- Job: carries the flux and both windings of a four-pole, two-phase capacitor motor on 50 Hz. It also joins the two crankcases of a small pump.
- Datum: motor axis and mid-length.
- Rotor: 49.4 mm diameter, 40 mm long, centred on the datum. Air gap 0.3 mm.
- Crankcases: each has a 92 H8 register, 3 mm deep. The floors of the two registers must be held 39 mm apart, square to the axis. Inside each register the casting opens to 89.5 mm.
- Four tie bolts at 54 mm radius pull the crankcases together.
- Winding: two slots per pole and phase. Each slot takes 380 wires of 0.4 mm copper, filling less than half its area.
- Cooled by room air at 5 to 40 °C.
- 20,000 a year.

Four poles, two phases and two slots each make 16 slots. I stamp and stack M400-50A sheet, since solid steel would heat up from eddy currents.

The bore is 50 mm, for the 0.3 mm gap. Teeth are parallel, 4.6 mm wide, so their flux density stays even along their length. A pole has four teeth, and half its mean flux returns through the ring behind: 4 × 4.6 × 0.64 / 2 = 5.9 mm. The ring is 6 mm.

Slots run from 26.5 to 40 mm radius, about 114 mm² each. The copper takes 380 × 0.126 = 48 mm², a fill of 0.42. The mouths are 2.2 mm wide.

A stack's length varies by a sheet, so its ends can't set the crankcases' distance. The stack is 40 mm long, and a shoulder is ground at each end, 39 mm apart. The outside is ground to 91.96 mm to enter the registers. Beyond the shoulders the stack is 88.6 mm across, which clears the castings by 0.4 mm a side.

CAD program (CadQuery, mm):

```python
"""Stator core."""

import cadquery as cq

STATOR_D = 92
STATOR_PLAY = 0.04
STATOR_BORE = 50
STACK = 40
SLOTS, SLOT_IN, SLOT_OUT, SLOT_MOUTH, TOOTH = 16, 26.5, 40, 2.2, 4.6
SHOULDER, SHOULDER_R = 19.5, 44.3  # ground on the stack, whose length varies by a sheet: they set the crankcases' distance


def stator_slots():
    """The slots between parallel teeth, in turn round the bore."""
    teeth = (
        cq.Workplane("XY")
        .polarArray(STATOR_D / 2, 0, 360, SLOTS)
        .rect(STATOR_D / 2, TOOTH)
        .extrude(STACK / 2, both=True)
    )
    return (
        cq.Workplane("XY")
        .circle(SLOT_OUT)
        .circle(SLOT_IN)
        .extrude(STACK / 2, both=True)
        .cut(teeth)
    )


def stator_stack():
    shoulders = cq.Workplane("XY").circle(SHOULDER_R).extrude(STACK / 2, both=True)
    bore = cq.Workplane("XY").circle(STATOR_BORE / 2).extrude(STACK / 2, both=True)
    mouths = (
        cq.Workplane("XY")
        .polarArray(SLOT_IN, 180 / SLOTS, 360, SLOTS)
        .rect(5, SLOT_MOUTH)
        .extrude(STACK / 2, both=True)
    )
    return (
        cq.Workplane("XY")
        .circle((STATOR_D - STATOR_PLAY) / 2)
        .extrude(SHOULDER, both=True)
        .union(shoulders)
        .cut(bore)
        .cut(stator_slots())
        .cut(mouths)
    )


result = stator_stack()
```
